On top of a robot's turntable a flat metal lid, 98 × 69 mm, closes a round service opening of Ø58 mm and must keep out dust and splashes to IP54. Round the opening runs a step of Ø68 mm, 1 mm below the face on which the lid lies metal to metal for its earth contact; four M4 screws at ±41 and ±19 mm from the middle hold the lid down. Design the seal for that step: 400 a year, opened now and then for service.

The lid has to touch metal, so the seal must give way completely to the 1 mm gap. Closed-cell EPDM foam does so under four small screws, where solid rubber would push back many times harder. At 1.5 mm free thickness it is squeezed by a third.

The ring measures 59 mm inside and 67 mm outside. That leaves 0.5 mm to the opening and to the step's wall, so the foam can spread and doesn't hang into the hole. The 4 mm band stays under the lid even at its long sides, where the lid's edge is 34.5 mm from the middle. The screws are 45 mm out, so no hole passes through the seal. One stroke of a steel-rule die cuts it from sheet.

CAD program (CadQuery, mm):

```python
"""Lid gasket."""

import cadquery as cq

GASKET = 1.5
REBATE = 5
GASKET_PLAY = 0.5

LID_OPENING = 58


def make_lid_gasket():
    return (
        cq.Workplane("XY")
        .circle(LID_OPENING / 2 + REBATE - GASKET_PLAY)
        .circle(LID_OPENING / 2 + GASKET_PLAY)
        .extrude(GASKET)
    )


result = make_lid_gasket()
```
